- Closes a vacuum gate valve's body and carries its mechanism and air cylinder; 400 a year.
- Datum: centre of the sealing face. Positions are (long side, short side) in mm.
- Body flange: 127 × 50, O-ring line 99 × 29.4, holes for M5 at (±40.5, ±20.5), (±11.5, ±20.5), (±57.5, ±9.5).
- Cylinder: seated 13 mm behind the datum, covering -56 to -3 on the long side; M3 threads at (-32.5, ±20.5), (-19.5, ±20.5).
- Stem: 10 mm, axis at (-26, 0). Its link, with a pin 11 mm long, leans 35° toward the centre inside the flange.
- Bellows: its 27 mm end disc dips 5 mm below the back face. A 32 mm tube round it starts 2 mm below that face.
- Linkage anchor: foot 10 × 8, centred at (-38.5, 0), reaching 3 mm into the sealing face and standing 11 mm proud of it; up to 1,270 N.
- 1e-8 mbar, 150 °C.

Everything that moves the gate is located from this flange, so I mill it from one 304 plate, 127 × 50 × 13 mm.

The M5 holes are tapped here and the screws come from the body side, because the cylinder covers four of them at the back and overlaps two more. The four M3 heads for the cylinder sink into 3.4 mm counterbores in the front face, outside the O-ring.

The stem's opening is a 14 × 20 mm slot, longer toward the centre, where the link leans. Behind it a 29 mm well, 7 mm deep, leaves 2 mm in front of the bellows disc. A 32.1 mm step locates the tube for welding.

A pocket 3 mm deep holds the anchor square for brazing, with 0.04 mm of total gap. Its corners have 3 mm round reliefs, since a cutter cannot leave them sharp. Brazing and welding can warp the plate, so the sealing face is lapped after the anchor and the tube are on, and before the stem goes in. The anchor then stands 11 mm proud, so a plain flat lap cannot touch the face: the lap needs a 16 × 14 mm hole, over 11 mm deep, to pass the anchor, and strokes of less than 3 mm either way.

The part in FreeCAD (millimetres):

```python
"""Bonnet flange. The vacuum side is underneath."""

import FreeCAD as App
import Part
from FreeCAD import Vector

FLANGE_W, FLANGE_H, FLANGE_T, FLANGE_CORNER = 127, 50, 13, 1.5
BOLT_ROW = 20.5
BOLTS = [(s * BOLT_ROW, y) for s in (1, -1) for y in (-40.5, -11.5, 11.5, 40.5)] + [(s * 9.5, y) for s in (1, -1) for y in (-57.5, 57.5)]
STEM_Y = -26
ANCHOR_Y = -38.5
FOOT_DEPTH, BRAZE_GAP, FOOT_RELIEF = 3, 0.04, 3  # a pocket holds the anchor's foot square; it is open to the stem's opening
OPENING_W, OPENING_L = 14, 20
LINK_W = 10
LINK_T = 8
PLAY = 0.1
TUBE_D = 32
WELL_D = 29
WELL_DEPTH = 7
BELLOWS_AT = -2
CYL_SCREWS = [(s * BOLT_ROW, y) for s in (1, -1) for y in (-6.5, 6.5)]
CLEAR = {2: 2.4, 3: 3.4, 4: 4.5, 5: 5.5}
COUNTERBORE = {3: (6, 3.4), 4: (8, 4.4)}
SIDES = (1, -1)


def flange_blank():
    blank = Part.makeBox(FLANGE_H, FLANGE_W, FLANGE_T, Vector(-FLANGE_H / 2, -FLANGE_W / 2, 0))
    return blank.makeChamfer(FLANGE_CORNER, [e for e in blank.Edges if e.BoundBox.ZLength > FLANGE_T / 2])


def slot(y0, y1, radius):
    """Face of a slot along y, between the centres of its two ends."""
    a, b = Vector(radius, y0, 0), Vector(radius, y1, 0)
    c, d = Vector(-radius, y1, 0), Vector(-radius, y0, 0)
    return Part.Face(Part.Wire([
        Part.LineSegment(a, b).toShape(),
        Part.Arc(b, Vector(0, y1 + radius, 0), c).toShape(),
        Part.LineSegment(c, d).toShape(),
        Part.Arc(d, Vector(0, y0 - radius, 0), a).toShape(),
    ]))


FOOT_CORNERS = [(s * (LINK_T + BRAZE_GAP) / 2, ANCHOR_Y - (LINK_W + BRAZE_GAP) / 2) for s in SIDES]

flange = flange_blank()

opening = slot(STEM_Y, STEM_Y + OPENING_L - OPENING_W, OPENING_W / 2)
flange = flange.cut(opening.extrude(Vector(0, 0, FLANGE_T)))

flange = flange.cut(Part.makeCylinder(WELL_D / 2, WELL_DEPTH + 1, Vector(0, STEM_Y, FLANGE_T - WELL_DEPTH)))
flange = flange.cut(Part.makeCylinder((TUBE_D + PLAY) / 2, -BELLOWS_AT + 1, Vector(0, STEM_Y, FLANGE_T + BELLOWS_AT)))

for x, y in BOLTS:
    flange = flange.cut(Part.makeCylinder(5 / 2, FLANGE_T + 2, Vector(x, y, -1)))

# pocket for the anchor
x, y = FOOT_CORNERS[1]
pocket = Part.makeBox(LINK_T + BRAZE_GAP, STEM_Y - y, FOOT_DEPTH, Vector(x, y, 0))
pocket = pocket.multiFuse([Part.makeCylinder(FOOT_RELIEF / 2, FOOT_DEPTH, Vector(x, y, 0)) for x, y in FOOT_CORNERS])
flange = flange.cut(pocket.removeSplitter())

for x, y in CYL_SCREWS:
    flange = flange.cut(Part.makeCylinder(CLEAR[3] / 2, FLANGE_T + 2, Vector(x, STEM_Y + y, -1)))
    flange = flange.cut(Part.makeCylinder(COUNTERBORE[3][0] / 2, COUNTERBORE[3][1] + 1, Vector(x, STEM_Y + y, -1)))

result = flange.removeSplitter()
Part.show(result)
```
